This rear half of a toy robot's chest closes on the front half at y = 0 (y backward, x from centre, z from the floor, mm), where the front's edge is 55 wide at z 168.5 and 75 at z 210, and its 4.1 spigots for 2 x 8 screws end at y 1.4 at (±20.5, 176), (±29.5, 205) and (±23.6, 237.2). It shuts in a neck 15 wide and 7 deep at z 238.2 to 240, a pelvis neck 24 wide and 8 deep at z 168.5 to 170.3, a 4.4 upright shaft at x = y = 0, z 230.4, and two 15 cranks whose axes leave at (±32.2, 0, 229), rising 18 degrees outward, with 18 flanges 12 inward. The cranks' forks, 12.5 long and 7.4 wide, must stop at 15 degrees under 0.07 N m, and a cell 30 wide, from z 178 to 220 with its back at y 13.5, needs 0.5 to swell; 200,000 are needed a year.

Everything this half holds is laid in the front first, so it only has to come straight on from behind and shut each seat. That suits a moulded ABS shell, 1.8 mm thick, pulled rearward without slides. The openings for necks and cranks start at the parting, so that the tool's halves shut on each other there: the necks' have edges that lean 3 degrees, and the cranks' are half round.

Six wells take the screws from behind. Each has a 1.6 mm floor and a socket that centres the front's spigot.

A braced 1.2 mm saddle stands just outside each crank's flange, so an arm cannot be pulled out. The fork's stop lies at 12.5 × sin 15° + 3.7 × cos 15° = 6.8 mm from the parting. A rib with a 4.6 mm bore closes the upright shaft's bearing.

Three ribs end at y 14, which leaves the cell its 0.5 mm but keeps it in its tray. Most rib roots are rounded by 0.5 mm.

The model, in FreeCAD:

```python
"""Torso back."""

import math
import FreeCAD as App
import Part
from FreeCAD import Vector

BACK = Vector(0, 1, 0)
OUTER = Vector(1, 0, 0)
UP = Vector(0, 0, 1)
WALL = 1.6
DRAFT, RIB_DRAFT, SKIN_DRAFT = 1, 0.6, 1.5
SHUT_DRAFT = 3  # the edge of a notch, along which cavity and core shut on each other
COVE, ROOT = 0.8, 0.5  # the radius inside a corner between walls, and at the root of a rib
RIB = 1.2
BEVEL, BEVEL_PAST = 45, 0.3  # the edge of an embossed panel; how far its slope runs past skin and panel
PLAY = 0.2  # on the diameter of a moulded pivot
FAR = 45  # beyond every shell
CLEAR_D = 2.3
SPIGOT_D = 4.1
SPIGOT_IN = 1.2
WELL_D, WELL_TUBE_D, WELL_FLOOR = 4.6, 7, 1.6
SEAT = 1.4  # from the parting to where boss and well meet
NECK_W = 15
NECK_DEPTH = 7
TORSO_WALL = 1.8
WAIST_Z, COLLAR_Z = 168.5, 240
TORSO = ((WAIST_Z, 27, 22, 18, 3), (179, 27.3, 24.5, 18.5, 2.9), (186, 30.5, 27.5, 20, 2.8), (195, 34.5, 30, 21.5, 2.8), (203, 36.5, 31, 22, 2.8),
         (210, 37.5, 31, 22, 2.9), (221, 38, 29, 22, 3.1), (232, 37, 25, 21, 3.2), (239.5, 34.5, 19, 17, 3.2), (243.7, 28, 9, 9, 3))
BELT_RELIEF, BUCKLE_RELIEF = 0.6, 1.2
BELT = ((0, 160), (35, 160), (35, 181), (24, 180.5, 20), (10, 175.5, 30), (0, 175.5))
BELT_RIB = ((0, 170), (12, 170.3, 30), (35, 177), (35, 179.5), (12, 173.3, 30), (0, 173))
COLLAR = ((10.5, COLLAR_Z), (13, 246))
TORSO_SCREWS = tuple((s * x, z) for x, z in ((20.5, 176), (29.5, 205), (23.6, 237.2)) for s in (-1, 1))
CELL = (30, 5, 42)
CELL_Z = 178
CELL_Y = 8.5
CELL_PLAY = 0.5
PELVIS_NECK_W, PELVIS_NECK_DEPTH = 24, 8
ROCKER_D = 4.4
BALL_D = 4
ROCKER_BEARINGS_Z = (138.9, 146.1, 170, 230.4)
SHOULDER, SHOULDER_TILT = (32.2, 0, 229), 18  # where the swing axis leaves the torso
CRANK_D = 15
CRANK_L = 12
CRANK_REACH = 12.5
CRANK_SWING = 15


def sin(a):
    return math.sin(math.radians(a))


def cos(a):
    return math.cos(math.radians(a))


def tan(a):
    return math.tan(math.radians(a))


BALL_SLOT = BALL_D + PLAY
CRANK_STOP = CRANK_REACH * sin(CRANK_SWING) + (BALL_SLOT / 2 + WALL) * cos(CRANK_SWING)


def pod_place(side):
    x, y, z = SHOULDER
    return App.Placement(Vector(side * x, y, z), App.Rotation(BACK, side * (90 - SHOULDER_TILT)))


def spot(a, b, h=0):
    return Vector(a, h, b)


def post(at, d, h0, h1, draft=0):
    """A round post or hole, d across at h0, that widens toward h1 by its draft."""
    length = h1 - h0
    if draft:
        return Part.makeCone(d / 2, d / 2 + length * tan(draft), length, spot(*at, h0), BACK)
    return Part.makeCylinder(d / 2, length, spot(*at, h0), BACK)


def outline(corners, h=0, inset=0):
    """The edges of a closed wire through corners (a, b) or (a, b, radius), moved in by inset."""
    points = [Vector(c[0], c[1], 0) for c in corners]
    turn = math.copysign(1, sum(p.cross(q).z for p, q in zip(points, points[1:] + points[:1])))
    runs = []
    for k, corner in enumerate(corners):
        into = points[k] - points[k - 1]
        out = points[(k + 1) % len(points)] - points[k]
        into.normalize()
        out.normalize()
        bend = math.atan2(into.cross(out).z, into.dot(out))
        left = Vector(-(into + out).y, (into + out).x, 0)
        left.normalize()
        tip = points[k] + left * (turn * inset / math.cos(bend / 2))
        if len(corner) > 2:
            r = max(corner[2] - inset * turn * math.copysign(1, bend), 0.2)
            leg = r * abs(math.tan(bend / 2))
            run = [tip - into * leg, tip + left * math.copysign(r / math.cos(bend / 2) - r, bend), tip + out * leg]
        else:
            run = [tip]
        runs.append([spot(p.x, p.y, h) for p in run])
    edges = []
    for run, following in zip(runs, runs[1:] + runs[:1]):
        if len(run) > 1:
            edges.append(Part.Arc(*run).toShape())
        edges.append(Part.LineSegment(run[-1], following[0]).toShape())
    return edges


def slab(corners, h0, h1, draft, inset=0):
    """An outline drawn from h0 to h1; it widens by its draft."""
    near = Part.Wire(outline(corners, h0, inset))
    far = Part.Wire(outline(corners, h1, inset - (h1 - h0) * tan(draft)))
    return Part.makeLoft([near, far], True, True)


def box(a0, a1, b0, b1):
    return ((a0, b0), (a1, b0), (a1, b1), (a0, b1))


def both(half):
    """A symmetric outline from its right half."""
    return (*half, *((-c[0], *c[1:]) for c in reversed(half) if c[0]))


def below(inset):
    """Rooms reach a little past the parting, skins end on it."""
    return -0.3 if inset > 0 else 0


def halved(solid, inset=0):
    return solid.common(Part.makeBox(200, 100, 200, Vector(-100, below(inset), 100))).Solids[0]


def smooth(xs, values):
    """A curve through the values that never overshoots them."""
    rates = [(v - u) / (b - a) for a, b, u, v in zip(xs, xs[1:], values, values[1:])]
    slopes = [rates[0], *(2 * p * q / (p + q) if p * q > 0 else 0 for p, q in zip(rates, rates[1:])), rates[-1]]

    def value(x):
        k = min(max(sum(a <= x for a in xs) - 1, 0), len(xs) - 2)
        h = xs[k + 1] - xs[k]
        t = min(max((x - xs[k]) / h, 0), 1)
        return (1 + 2 * t) * (1 - t) ** 2 * values[k] + t * (1 - t) ** 2 * h * slopes[k] + t * t * (3 - 2 * t) * values[k + 1] + t * t * (t - 1) * h * slopes[k + 1]
    return value


def profile(inset=0):
    """The torso's half width on the parting, its depth and its fullness, at any z."""
    zs = [r[0] for r in TORSO]
    wide, deep, full = (smooth(zs, [r[k] for r in TORSO]) for k in (1, 3, 4))

    def inside(f, z):
        return (min if inset > 0 else max)(f(z + inset * sin(t)) - inset * cos(t) for t in range(-90, 91, 6))
    return lambda z: (inside(wide, z), inside(deep, z), full(z))


def depth(at, inset=0):
    """How far the torso's skin lies from the parting at that place."""
    half, deep, n = profile(inset)(at[1])
    return deep * max(1 - abs(at[0] / half) ** n, 0) ** (1 / n)


def spline(points, start, end):
    """A cubic curve through points at parameters 0, 1, 2..., with the given derivatives at its ends."""
    n = len(points) - 1
    weights, rests = [0], [start]
    for i in range(1, n):
        w = 1 / (4 - weights[-1])
        rests.append(((points[i + 1] - points[i - 1]) * 3 - rests[-1]) * w)
        weights.append(w)
    slopes = [end]
    for i in reversed(range(n)):
        slopes = [rests[i] - slopes[0] * weights[i], *slopes]
    poles = [points[0], points[0] + start * (1 / 3)]
    poles += [points[i] * 2 - points[i + 1] + (slopes[i] * 2 + slopes[i + 1]) * (1 / 3) for i in range(1, n)]
    poles += [points[n] - end * (1 / 3), points[n]]
    curve = Part.BSplineCurve()
    curve.buildFromPolesMultsKnots(poles, [4] + [1] * (n - 1) + [4], [float(k) for k in range(n + 1)], False, 3)
    return curve.toShape()


def hull(inset=0, sections=18):
    """Half of a smooth body lofted along z, moved in by inset. Its sides and ends lean in from the parting."""
    shape, past = profile(inset), 0.6
    z0, z1 = TORSO[0][0] + inset, TORSO[-1][0] - inset
    fine = [(z, *shape(z)) for z in (z0 + (z1 - z0) * k / 120 for k in range(121))]
    run = [0]
    for p, q in zip(fine, fine[1:]):
        run.append(run[-1] + math.hypot(q[0] - p[0], max(abs(q[1] - p[1]), abs(q[2] - p[2]))))
    height, wires = smooth(run, [f[0] for f in fine]), []
    for k in range(sections):
        z = height(run[-1] * k / (sections - 1))
        half, deep, n = shape(z)
        tilt, points = tan(DRAFT) * (1 - 2 * k / (sections - 1)), []
        for t in range(0, 181, 10):
            r = (abs(cos(t)) ** n + abs(sin(t)) ** n) ** (-1 / n)
            h = (deep + past) * r * sin(t) - past
            points.append(spot((half - h * tan(SKIN_DRAFT)) * r * cos(t), z + tilt * h, h))
        ends = [spot(-tan(SKIN_DRAFT), s * tilt, s) * ((deep + past) * math.pi / 18) for s in (1, -1)]
        wires.append(Part.Wire([spline(points, *ends), Part.LineSegment(points[-1], points[0]).toShape()]))
    return halved(Part.makeLoft(wires, True, False, False, 8), inset)


def bevelled(corners, low, high):
    """A prism over an outline, which narrows between two skins of the torso, given by their insets."""
    def draped(inset, level):
        edges = []
        for edge in outline(corners, 0, inset):
            first, last = edge.FirstParameter, edge.LastParameter
            points = [edge.valueAt(first + (last - first) * k / 6) for k in range(7)]
            curve = Part.BSplineCurve()
            curve.interpolate(Points=[p + BACK * level((p.x, p.z)) for p in points], Parameters=[float(k) for k in range(7)])
            edges.append(curve.toShape())
        return Part.Wire(edges)

    def foot(at):
        return depth(at, low + BEVEL_PAST) - 0.1

    def brink(at):
        return depth(at, high - BEVEL_PAST) - 0.1

    w = ((low - high) / 2 + BEVEL_PAST) * tan(BEVEL)
    return Part.makeLoft([draped(-w, lambda at: -5), draped(-w, foot), draped(w, brink), draped(w, lambda at: FAR)], True, True)


def embossed(height, corners):
    """A panel that stands proud of the torso's skin, with bevelled edges."""
    return hull(-height).common(bevelled(corners, 0, -height)).Solids


def leaning(plug, corners):
    """A plug of the mould, trimmed to an outline whose sides lean."""
    return plug.common(slab(corners, -1, FAR, -SHUT_DRAFT)).Solids[0]


def middle(edge):
    return edge.discretize(3)[1]


def off_parting(edges):
    return [edge for edge in edges if middle(edge).y > 0]


def rooted(room, *ribs, r=ROOT):
    """A room less the ribs and bosses that stand in it, rounded at their roots and where they meet."""
    rest = room.cut(list(ribs)).Solids[0]
    shells = [solid.Shells[0] for solid in (room, *ribs)]

    def meeting(edge):
        point = Part.Vertex(middle(edge))
        return sum(shell.distToShape(point)[0] < 0.01 for shell in shells) > 1
    return rest.makeFillet(r, [edge for edge in off_parting(rest.Edges) if meeting(edge)])


def well_tubes(places, seat=SEAT):
    return [post(at, WELL_TUBE_D, seat - SPIGOT_IN, FAR, RIB_DRAFT) for at in places]


def wells(places, seat=SEAT):
    return [post(at, WELL_D, seat + WELL_FLOOR, FAR, RIB_DRAFT) for at in places]


def screw_holes(places, seat=SEAT, spigot=SPIGOT_D):
    """The screw's hole through a well's floor, and the socket for the other half's spigot."""
    holes = []
    for at in places:
        mouth = seat - SPIGOT_IN - 0.1
        holes.append(Part.makeCone(spigot / 2 + 0.2, spigot / 2 + 0.05, seat - mouth, spot(*at, mouth), BACK))
        holes.append(post(at, CLEAR_D, mouth, seat + WELL_FLOOR + 0.1))
    return holes


def on_shoulders(solid):
    """A feature in a crank's frame, whose z is the crank's axis, on both sides of the torso."""
    mirrored = solid.mirror(Vector(0, 0, 0), OUTER)
    return [solid.transformed(pod_place(1).toMatrix()), mirrored.transformed(pod_place(-1).toMatrix())]


def torso_cuts(inset=0):
    """The two slanted shoulder faces and the collar."""
    sides = on_shoulders(slab(box(-40, 40, 0, 30), -1, FAR, DRAFT, tan(DRAFT) - inset))
    return sides + [slab(both(COLLAR), -1, FAR, DRAFT, tan(DRAFT) - inset)]


def torso_form(inset=0):
    return hull(inset).cut(torso_cuts(inset)).Solids[0]


def torso_room():
    """The corners round its broad face are rounded."""
    room = torso_form(TORSO_WALL)
    broad = max(room.Faces, key=lambda face: face.Area)
    return room.makeFillet(COVE, off_parting(broad.Edges)).Solids[0]


def torso_notches():
    """Seats for the neck, the pelvis and the two cranks, open to the parting."""
    neck = slab(box(-NECK_W / 2, NECK_W / 2, COLLAR_Z - 3, COLLAR_Z + 1), -1, NECK_DEPTH + 0.1, -SHUT_DRAFT, -0.14)
    waist = slab(box(-PELVIS_NECK_W / 2, PELVIS_NECK_W / 2, WAIST_Z - 2, WAIST_Z + 3), -1, PELVIS_NECK_DEPTH + 0.1, -SHUT_DRAFT, -0.14)
    r, length = (CRANK_D + PLAY) / 2, CRANK_L + 0.9
    plug = Part.makeCone(r, r + length * tan(RIB_DRAFT), length, UP, -UP)
    return [neck, waist, *on_shoulders(leaning(plug, box(-20, 20, -20, 0.9)))]


def crank_ribs():
    """A braced saddle shuts a crank in. There is a stop for the fork"""
    inner, tip = -CRANK_L - WALL - 0.1, -CRANK_REACH - 1
    saddle = slab(box(-9.8, 11, 0.2 - CRANK_L, 0.2 - CRANK_L + RIB), -1, FAR, RIB_DRAFT)
    braces = [slab(corners, SEAT - SPIGOT_IN, FAR, RIB_DRAFT) for corners in (box(8.4, 9.7, -11, -1), ((-8.3, -11), (-8.3, -1), (-12.6, -1), (-12.6, -6), (-9.7, -11)))]
    return [saddle, *braces, slab(box(tip, -9.4, inner, -11), CRANK_STOP, FAR, RIB_DRAFT)]


def torso_ribs():
    """The seats of the cranks and the upper bearing of the upright shaft"""
    bearing = slab(box(-4.2, 4.2, ROCKER_BEARINGS_Z[3] - RIB / 2, ROCKER_BEARINGS_Z[3] + RIB / 2), -1, FAR, RIB_DRAFT)
    return [bearing, *(rib for solid in crank_ribs() for rib in on_shoulders(solid))]


def rocker_bore(z0, z1):
    return Part.makeCylinder((ROCKER_D + PLAY) / 2, z1 - z0, Vector(0, 0, z0))


def torso_skin():
    belt = embossed(BELT_RELIEF, both(BELT)) + embossed(BUCKLE_RELIEF, both(BELT_RIB))
    return torso_form().fuse(belt).cut(slab(box(-50, 50, 150, WAIST_Z), -1, FAR, DRAFT, tan(DRAFT) - 0.005)).removeSplitter()


def make_torso_back():
    """Three ribs shut the cell in its tray."""
    _, t, h = CELL
    keepers = [slab(box(x - RIB / 2, x + RIB / 2, CELL_Z + 4, CELL_Z + h - 8), CELL_Y + t + CELL_PLAY, FAR, RIB_DRAFT) for x in (-9, 0, 9)]
    tubes, ribs = well_tubes(TORSO_SCREWS), torso_ribs()
    shell = torso_skin()
    shell = shell.fuse(embossed(BELT_RELIEF, both(((12, 187, 3), (21, 200, 6), (19, 229, 4))))).removeSplitter()
    shell = shell.cut(rooted(torso_room(), *keepers, *tubes[:4], *ribs[:5]).cut([*tubes[4:], *ribs[5:]]))
    shell = shell.cut([*torso_notches(), rocker_bore(228, 233), *wells(TORSO_SCREWS), *screw_holes(TORSO_SCREWS)])
    return shell.removeSplitter()


result = make_torso_back()
Part.show(result)
```
